Tube of a two-stage air ejector, three to a gripper, 600 a year. z runs along its axis from the valve-side face of the drive nozzle's collar, mm; the tube itself begins at z 5.
- Slides into a Ø16 bore that ends at z 50; a Ø14.3 hole goes on to 53.5. Suction room round it from 8.5 to 38.5; exhaust beyond 50.
- Drive nozzle: collar Ø15.9, z 0 to 5, against the tube's end; plug Ø12.06, z 5 to 9, pressed in; jet tip at 15.
- Second nozzle: barrel Ø11.95 from z 16, cone from 19.6 to Ø11 at 21, tip at 37, throat 4.3. Two legs, 2.8 wide and 13.4 over both, lie at ±Y from 9.2 to 16 and set its angle.
- Rubber sleeve Ø11, z 21 to 36.5, held at its angle by two flats on the second nozzle, with flaps 7.6 wide at ±X from 24.5. They must cover the second stage's inlets and bear up to 660 mbar from inside.
- Silencer: M14 x 1 from z 53.5, 10 long; behind the thread its bore is Ø14.5 to z 82.5, then Ø9.5.
- O-rings of 1.5 mm cord; air only.

Acetal turns cleanly and lets the nozzle slide in without scoring. Most of the part is made on the lathe.

The first stage draws through two milled windows, 9 x 7 mm, beside the jet tip. Each flap covers two drilled 4.5 mm ports. The 1.5 mm bar between them bears the rubber against the 660 mbar, where one long slot would leave it unsupported over a length of 10.5 mm.

Broached keyways, 3 mm wide, take the legs, so the flaps always lie over their ports. They end in a turned groove, which gives the broach its run-out. The cone from 12 to 11 mm leads the flaps in and seats the nozzle.

Behind the second nozzle a 5.6 mm throat, 20 mm long, mixes the air. A diffuser opens to 9.5 mm at the end, about 5 degrees a side.

An O-ring on a land at z 45 parts suction from exhaust. The shoulder at 50 stops the body in its bore, and the threaded tail carries the silencer.

The model, in CadQuery:

```python
"""Ejector body."""

import cadquery as cq

GLAND_W = 2
GLAND_DEPTH = 1.25
LEAD_IN, EDGE = 0.5, 0.3
EJECTOR_D = 16
EJECTOR_PLAY = 0.1
NOZZLE_COLLAR = 5
BODY_D, BODY_BORE, FLAP_BORE = 15.6, 12, 11
STAGE_SEAT = 21
FLAP_ROOT = 24.5
SEAT_FROM = 19.6  # a cone of 20 degrees a side leads the flaps in, and seats the second nozzle
KEYWAYS = (3, 13.6, 0.5)  # width, over both, corner radius; they lie between the first windows
RUN_OUT_D, RUN_OUT_Z, RUN_OUT_W = 13.8, 15.5, 2  # the groove in which the broach ends
BORE_END, CONE_D, THROAT_TO, THROAT_D, EXIT_D = 39, 10.8, 61, 5.6, 9.5
THROAT_FROM = BORE_END + 0.3 * (CONE_D - THROAT_D)
LAND_FROM, BODY_SHOULDER, TAIL_FROM, TAIL_TO, BODY_END, TAIL_D = 40, 50, 52.5, 65, 82, 14  # M14 x 1 tail
BODY_WINDOW_Z, BODY_WINDOW = 13, (9, 7, 2.5)  # of the first stage: middle; width, length, corner radius
FLAP_PORT_D, FLAP_BAR = 4.5, 1.5  # each flap covers two ports, and the bar between them bears it against the vacuum
FLAP_PORTS = [FLAP_ROOT + FLAP_PORT_D / 2 + k * (FLAP_PORT_D + FLAP_BAR) for k in (0, 1)]
LAND_RING = 45


def rise(d, z, way=1, chamfer=LEAD_IN):
    """The chamfered edge at z of a diameter that runs on from there in the given way."""
    return [(d - 2 * chamfer, z), (d, z + way * chamfer)]


TAIL_RELIEF_D = TAIL_D - 1.5
BODY_TAIL = [*rise(TAIL_RELIEF_D, BODY_END, -1, EDGE), (TAIL_RELIEF_D, TAIL_TO), (TAIL_D, TAIL_TO - 0.75), (TAIL_D, BODY_SHOULDER), *rise(EJECTOR_D - EJECTOR_PLAY, BODY_SHOULDER, -1, EDGE), (EJECTOR_D - EJECTOR_PLAY, LAND_FROM)]
BODY_FRONT = [*rise(BODY_D, NOZZLE_COLLAR, 1, EDGE), (BODY_D, LAND_FROM - 1), (EJECTOR_D - EJECTOR_PLAY, LAND_FROM)]
BODY_INTAKE = [(BODY_BORE + 2 * EDGE, NOZZLE_COLLAR), (BODY_BORE, NOZZLE_COLLAR + EDGE), (BODY_BORE, SEAT_FROM), (FLAP_BORE, STAGE_SEAT), (FLAP_BORE, BORE_END), (CONE_D, BORE_END), (THROAT_D, THROAT_FROM)]
BODY_DIFFUSER = [(EXIT_D, BODY_END), (THROAT_D, THROAT_TO)]


def half_section(points, glands=(), depth=GLAND_DEPTH):
    """What is revolved about Z: points (diameter, z), less an O-ring groove for each (bore it seals in, z)."""
    section = cq.Sketch().polygon([(d / 2, z) for d, z in [*points, points[0]]])
    for bore, z in glands:
        section = section.push([(bore / 2, z)]).rect(2 * depth, GLAND_W, mode="s").reset()
    return section


outline = [*BODY_TAIL[:-1], *BODY_FRONT[::-1], *BODY_INTAKE, *BODY_DIFFUSER[::-1]]
body = (
    cq.Workplane("XZ")
    .placeSketch(half_section(outline, [(EJECTOR_D, LAND_RING)]))
    .revolve(360, (0, 0, 0), (0, 1, 0))
)

# thread relief
relief = (
    cq.Workplane("XY")
    .workplane(offset=BODY_SHOULDER)
    .circle(EJECTOR_D / 2)
    .circle(TAIL_RELIEF_D / 2)
    .extrude(TAIL_FROM - BODY_SHOULDER)
)

# suction windows of the first stage, ports of the second
window_w, window_l, window_r = BODY_WINDOW
windows = (
    cq.Workplane("XY")
    .box(2 * EJECTOR_D, window_w, window_l)
    .edges("|X")
    .fillet(window_r)
    .translate((0, 0, BODY_WINDOW_Z))
)
ports = (
    cq.Workplane("YZ")
    .pushPoints([(0, z) for z in FLAP_PORTS])
    .circle(FLAP_PORT_D / 2)
    .extrude(EJECTOR_D, both=True)
)

key_w, key_over, key_r = KEYWAYS
keyways = (
    cq.Workplane("XY")
    .box(key_w, key_over, RUN_OUT_Z, centered=(True, True, False))
    .edges("|Z")
    .fillet(key_r)
)
run_out = (
    cq.Workplane("XY")
    .workplane(offset=RUN_OUT_Z - RUN_OUT_W / 2)
    .circle(RUN_OUT_D / 2)
    .extrude(RUN_OUT_W)
)

result = body.cut(relief).cut(windows).cut(ports).cut(keyways).cut(run_out)
```
